Design the fixed body of a motorised rotary table; 300 a year. Datum: table axis and bench face, in mm.

- Bench: 101.6 circle, four 1/4-20 screws from below or two #10 from above.
- Two 50 x 65 x 7 bearings, 3 apart, stacked from z 5.5 to 22.5. A retainer clamps them with six M3 screws at radius 41.2, every 48° from 60°. A 54 nut turns below them.
- Worm housing: 21 diameter, along y at x 42.6, z 30; it withdraws 2.7 outward. An M5 x 0.5 screw pushes it inward at y 0.
- Motor saddle: hugs radius 62.5 and stands at z 11. M4 screws at (50, 29.5), (34.5, 31), (34.5, 41); 4 mm dowel at radius 56.5, 42°; M5 side screw at y 8, z 10.
- Turning skirt above: z 35.7. Its scale, marked every 5°, is read against an index line on the fixed rim at -x.

Loads: 890 N down, 56.5 N m tilting, up to 610 N on the worm screw.

The bearings need one true bore and the saddle a true rim, so the base is turned from 6061-T6, then milled for the worm and saddle and anodised.

The 65 mm bore ends in a 60.5 mm ledge that touches only the outer ring. The face around the bore is at 22.4 mm, so the bearing stack stands 0.1 mm proud and the retainer nips it. A 55 mm opening below passes the nut.

A trench with its floor at 18.5 mm clears the worm housing by 1 mm below and reaches x 56.2 for the withdrawal. It leaves only 2 mm of wall beside the upper bearing, over the top 3.9 mm of its seat. That is the weak spot under tilting load. Outside the trench, 6.3 mm of rim carries the worm screw's thread.

Two bench holes run right through at 5.1 mm, which passes a #10 screw from above and is also the tap drill for 1/4-20 from below. The body is 35 mm high, 0.7 mm under the skirt.

The model, in CadQuery:

```python
"""Base."""

import math
import cadquery as cq


def polar(radius, angles):
    return [(radius * math.cos(math.radians(a)), radius * math.sin(math.radians(a))) for a in angles]


class Thread:
    def __init__(self, d, pitch, core, clear):
        self.d = d
        self.pitch = pitch
        self.core = core
        self.clear = clear


M3 = Thread(3, 0.5, 2.5, 3.4)
M4 = Thread(4, 0.7, 3.3, 4.5)
M5 = Thread(5, 0.8, 4.2, 5.5)
M5_FINE = Thread(5, 0.5, 4.5, 5.5)
UNF_10 = Thread(4.83, 0.794, 4, 5.3)  # 10-32 UNF
UNC_QUARTER = Thread(6.35, 1.27, 5.1, 6.8)  # 1/4-20 UNC
COUNTERBORE = {M3: 6, M4: 7.6, M5: 9.2, UNF_10: 8.6}
M3_TAP = 6.2  # depth of the usual blind threads
POINT_ANGLE = 118
EDGE = 0.3  # broken edges
LEAD_IN = 0.5
DOWEL = (4, 10)  # ISO 8734: diameter, length
DOWEL_PRESS = 0.02  # its seat is reamed this much under size
REAMED = 0.2  # the drill before a reamer is this much smaller, and goes 1 deeper
TABLE_D = 125
TABLE_R = TABLE_D / 2
TABLE_H = 60.2
TOP_H = 24.5
TOP_Z = TABLE_H - TOP_H
SKIRT_GAP = 0.7
BASE_H = TOP_Z - SKIRT_GAP
WORM_Z = 30
MAIN_D = 65
MAIN_W = 7
LEDGE_Z = 5.5
LEDGE_D = 60.5  # ledge, spacer and retainer touch the outer rings only
SPACER_H = 3  # ground to suit each table: with the bearings preloaded, it brings the wheel's throat level with the worm within 0.03
UPPER_BEARING_Z = LEDGE_Z + MAIN_W + SPACER_H
RETAINER_Z = UPPER_BEARING_Z + MAIN_W
RETAINER_NIP = 0.1  # the stack stands this far proud of the base; 0.08 to 0.25 once the spacer is ground to suit
RETAINER_SCREW_R = 41.2
RETAINER_SCREW_ANGLES = range(60, 301, 48)
RETAINER_SCREWS = polar(RETAINER_SCREW_R, RETAINER_SCREW_ANGLES)
MOUNT_R = 101.6 / 2  # base face: 1/4-20 UNC on a 4.000 in circle
MOUNT_TAP = 11.1
MOUNTS_BLIND = polar(MOUNT_R, (0, 180))
MOUNTS_THROUGH = polar(MOUNT_R, (90, 270))  # these also take #10 cap screws from above
MOUNT_SINK = 5.5
NUT_ROOM_D = 55
LEDGE_RELIEF = 1
WELL_D = 91
WELL_Z = RETAINER_Z - RETAINER_NIP
TRENCH_X = (34.5, 56.2)  # room for the worm carrier, in and out of mesh
TRENCH_Y = 30
TRENCH_REACH = TABLE_R - 1.1  # its far corner follows the rim
TRENCH_R = 6
TRENCH_Z = 18.5
NOTCH_X = 27.5  # seat of the saddle's foot
NOTCH_Y = 16.5
NOTCH_R = 13
NOTCH_Z = 11
FOOT_SCREWS = [(50, 29.5), (34.5, 31), (34.5, 41)]
FOOT_TAP = 7.2
FOOT_DOWEL_ANGLE = 42
FOOT_DOWEL = polar(56.5, (FOOT_DOWEL_ANGLE,))[0]  # the base's rim centres the saddle, and this clocks it
FOOT_DOWEL_SUNK = 6.5
HUG_SCREW = (8, 10)  # y, z: it draws the saddle against the rim
HUG_TAP = 10
MESH_SCREW = (0, WORM_Z)  # y, z: right behind the mesh, it sets the backlash and takes the force that parts the teeth
MESH_SCREW_L = 10
BASE_PROFILE = [(NUT_ROOM_D / 2, 0, LEAD_IN), (TABLE_R, 0, LEAD_IN), (TABLE_R, BASE_H, EDGE), (WELL_D / 2, BASE_H, EDGE),
                (WELL_D / 2, WELL_Z), (MAIN_D / 2, WELL_Z, LEAD_IN), (MAIN_D / 2, LEDGE_Z), (LEDGE_D / 2, LEDGE_Z),
                (LEDGE_D / 2, LEDGE_Z - LEDGE_RELIEF), (NUT_ROOM_D / 2, LEDGE_Z - LEDGE_RELIEF)]
TICK_LONG = 5
TICK_D = 1  # round-bottomed, as an end mill leaves them
TICK_R = TABLE_R + TICK_D / 4
INDEX_AT = (-TICK_R, 0)


def chamfered(profile):
    """The points of a profile; a corner (a, b, c) is chamfered by c."""
    points = []
    for k, corner in enumerate(profile):
        if len(corner) == 2:
            points.append(corner)
            continue
        for other in (profile[k - 1], profile[(k + 1) % len(profile)]):
            share = corner[2] / math.dist(corner[:2], other[:2])
            points.append(tuple(a + (b - a) * share for a, b in zip(corner[:2], other)))
    return points


def point_length(d):
    return d / 2 / math.tan(math.radians(POINT_ANGLE / 2))


def core_depth(thread, depth):
    """How deep the tap drill goes at full diameter."""
    return depth + 2 * thread.pitch


def turned(points):
    """A profile of (radius, z) points, revolved about z."""
    return cq.Workplane("XZ").polyline(points).close().revolve(360, (0, 0), (0, 1))


def blind_hole(d, depth, mouth=None):
    """What a drill takes out below z = 0; mouth is the diameter and depth of what a tap or reamer adds."""
    step = [(mouth[0] / 2, 0), (mouth[0] / 2, -mouth[1]), (d / 2, -mouth[1])] if mouth else [(d / 2, 0)]
    return turned([(0, 0), *step, (d / 2, -depth), (0, -depth - point_length(d))])


def tapped_hole(thread, depth):
    return blind_hole(thread.core, core_depth(thread, depth), (thread.d, depth))


def dowel_hole(dowel, depth):
    return blind_hole(dowel[0] - REAMED, depth + 1, (dowel[0] - DOWEL_PRESS, depth))


def face_at(z, up=1):
    """A level face that looks up or down, with the piece's own x."""
    return cq.Plane((0, 0, z), (1, 0, 0), (0, 0, up))


def holes_at(plane, points, hole):
    """Copies of a hole, sunk into a plane at its local points."""
    return cq.Workplane(plane).pushPoints(points).eachpoint(lambda loc: hole.val().moved(loc), True)


RIM_SIDE = cq.Plane((TABLE_R, 0, 0), (0, 1, 0), (1, 0, 0))


def trench_outline():
    return (
        cq.Sketch()
        .push([(sum(TRENCH_X) / 2, 0)])
        .rect(TRENCH_X[1] - TRENCH_X[0], 2 * TRENCH_Y)
        .reset()
        .circle(TRENCH_REACH, mode="i")
        .reset()
        .vertices()
        .fillet(TRENCH_R)
        .reset()
    )


trench = cq.Workplane(face_at(TRENCH_Z)).placeSketch(trench_outline()).extrude(BASE_H)
notch = (
    cq.Workplane(face_at(NOTCH_Z))
    .box(TABLE_R, TABLE_R, BASE_H, centered=False)
    .edges("|Z")
    .fillet(NOTCH_R)
    .translate((NOTCH_X, NOTCH_Y, 0))
)
mesh_hole = cq.Workplane(RIM_SIDE).center(*MESH_SCREW).circle(M5_FINE.d / 2).extrude(-MESH_SCREW_L)
tick = cq.Workplane(face_at(BASE_H)).center(*INDEX_AT).circle(TICK_D / 2).extrude(-TICK_LONG)

base = (
    turned(chamfered(BASE_PROFILE))
    .cut(trench)
    .cut(notch)
    .cut(holes_at(face_at(WELL_Z), RETAINER_SCREWS, tapped_hole(M3, M3_TAP)))
    .cut(holes_at(face_at(NOTCH_Z), FOOT_SCREWS, tapped_hole(M4, FOOT_TAP)))
    .cut(holes_at(face_at(NOTCH_Z), [FOOT_DOWEL], dowel_hole(DOWEL, FOOT_DOWEL_SUNK)))
    .cut(holes_at(RIM_SIDE, [HUG_SCREW], tapped_hole(M5, HUG_TAP)))
    .cut(mesh_hole)
    .faces(">Z")
    .workplane(origin=(0, 0, BASE_H))
    .pushPoints(MOUNTS_THROUGH)
    .cboreHole(UNC_QUARTER.core, COUNTERBORE[UNF_10], MOUNT_SINK)
    .cut(holes_at(face_at(0, -1), MOUNTS_BLIND + MOUNTS_THROUGH, tapped_hole(UNC_QUARTER, MOUNT_TAP)))
    .cut(tick)
)

result = base
```
